Job: join a tail motor to the end of a boom, on a small aircraft built 30 times a year. Origin where the motor's upright axis crosses the boom's; x forward, z up, mm.

The boom is an aluminium tube, 18 outside and 16.4 inside. It comes from the front and ends at x −20. Its end has a notch in the top, 3 wide and 5 long, and a 3.1 hole crosses it horizontally at x 15.5. Three 2.2 mm motor leads come out of its open end.

The motor stands on a 2 mm aluminium plate whose underside is at z 13. The plate is fixed from above by four M3 screws at (±18,±11). Under it, the heads of the motor's own screws hang 1.7 down, within 10 of the axis each way.

Thrust is 10 N up or down, with 0.25 N m of torque about the motor's axis. The block must neither roll nor slide on the boom, and must come off for repair.

A slit clamp with a bore, a stop and cross holes would need several set-ups to mill; sintered in PA12 it comes out whole, at 44 x 30 x 31 mm.

The bore is 18.05 mm and ends at a lip with a 12 mm hole, which stops the boom and keeps the leads off its cut edge. A rib 2.8 mm wide on the lip enters the notch and lines up the cross hole. Below the boom a 1.5 mm slit lets two M3 bolts, at x ±15.5 and z −13, close the clamp. A third goes through block and boom at x 15.5, so that holding doesn't rest on friction in nylon. Spot faces 7.6 mm across seat washers under heads and nuts.

The slit's width follows from the sintering. A bore can come out 0.3 mm wide, which makes it 0.35 mm larger than the boom. A 0.6 mm slit, once closed, would take only 0.6/π = 0.19 mm off the bore's diameter and leave the boom 0.16 mm of play. At 1.5 mm it takes off up to 0.48 mm; its two bolts are tightened only until the play is gone.

A 20 x 26 mm window through the middle clears the motor's screw heads and leaves a clamping ring at each end, joined by 2 mm side walls. Four 4 mm holes take brass inserts, on which the motor's plate bears.

The third bolt crosses the boom just above the motor's leads, and nothing in the block keeps them off its thread, which could chafe through to a live phase and stop the motor in flight. The leads' designer is therefore asked for a shrunk-on sleeve round all three, 0.5 mm thick and 40 mm long, with its middle at the bolt. The three leads in it are 5.7 mm across, and 6.7 mm is free under the bolt.

CAD program (CadQuery, mm):

```python
"""Tail block."""

import cadquery as cq

TAIL_X = -715
M3_CLEAR = 3.4
INSERT_D = 4
LEAD_IN = 0.5
M3_CLOSE = 3.1
RIB_NOTCH = (3, 5)
BOOM_D = 18
BOOM_END = -735
TAIL_L, TAIL_W, TAIL_TOP, TAIL_BOTTOM = 44, 30, 15, -18
TAIL_BOLT_X, TAIL_BOLT_Z, TAIL_SLIT, TAIL_SPOT, TAIL_WINDOW = 15.5, -13, 1.5, (7.6, 1), (20, 26)  # closed, the slit takes 0.48 off the bore's diameter; a sintered bore can be 0.35 over the boom
TAIL_PLATE_T = 2
TAIL_PLATE_GRID = (36, 22)
TAIL_DECK = TAIL_TOP - TAIL_PLATE_T

RIB_W, RIB_L = RIB_NOTCH[0] - 0.2, RIB_NOTCH[1] - 2  # a sintered rib in such a notch
TAIL_BOLT_HOLES = [(-TAIL_BOLT_X, TAIL_BOLT_Z, M3_CLEAR), (TAIL_BOLT_X, TAIL_BOLT_Z, M3_CLEAR), (TAIL_BOLT_X, 0, M3_CLOSE)]  # two close the clamp, and the third goes through the boom


def make_tail_block():
    """Clamps the boom's end and is bolted through it; the tail motor's axis is z."""
    height = TAIL_DECK - TAIL_BOTTOM
    base = cq.Workplane("XY", origin=(0, 0, TAIL_BOTTOM))
    block = base.rect(TAIL_L, TAIL_W).extrude(height).edges("|Z").fillet(3)

    end = TAIL_L / 2
    stop = BOOM_END - TAIL_X
    boom_r = (BOOM_D + 0.05) / 2
    lip_r = (BOOM_D - 6) / 2  # this lip stops the boom and keeps the motor's leads off its edge
    boom_bore = (
        cq.Workplane("XZ")
        .polyline([
            (-end, 0),
            (-end, -lip_r - 1),
            (-end + 1, -lip_r),
            (stop, -lip_r),
            (stop, -boom_r),
            (end - LEAD_IN, -boom_r),
            (end, -boom_r - LEAD_IN),
            (end, 0),
        ])
        .close()
        .revolve(360, (0, 0), (1, 0))
    )
    block = block.cut(boom_bore)

    block = block.cut(base.rect(TAIL_L, TAIL_SLIT).extrude(-TAIL_BOTTOM))
    window = base.rect(*TAIL_WINDOW).extrude(height).edges("|Z").fillet(3)
    block = block.cut(window)  # room for the heads of the motor's screws

    rib = (
        cq.Workplane("XY", origin=(stop + 1, 0, BOOM_D / 2 - 2))
        .rect(2 * RIB_L, RIB_W)
        .extrude(3)
    )
    block = block.union(rib)  # enters the boom's notch, and so lines up the cross bolt's holes

    inserts = (
        cq.Workplane("XY", origin=(0, 0, TAIL_DECK))
        .rarray(*TAIL_PLATE_GRID, 2, 2)
        .circle(INSERT_D / 2)
        .extrude(-7)
    )
    block = block.cut(inserts)

    spot_d, spot_depth = TAIL_SPOT
    for x, z, d in TAIL_BOLT_HOLES:
        block = block.cut(cq.Workplane("XZ", origin=(x, 0, z)).circle(d / 2).extrude(TAIL_W / 2, both=True))
        for s in (1, -1):
            spot = cq.Workplane("XZ", origin=(x, s * TAIL_W / 2, z)).circle(spot_d / 2).extrude(s * spot_depth)
            block = block.cut(spot)
    return block


result = make_tail_block()
```
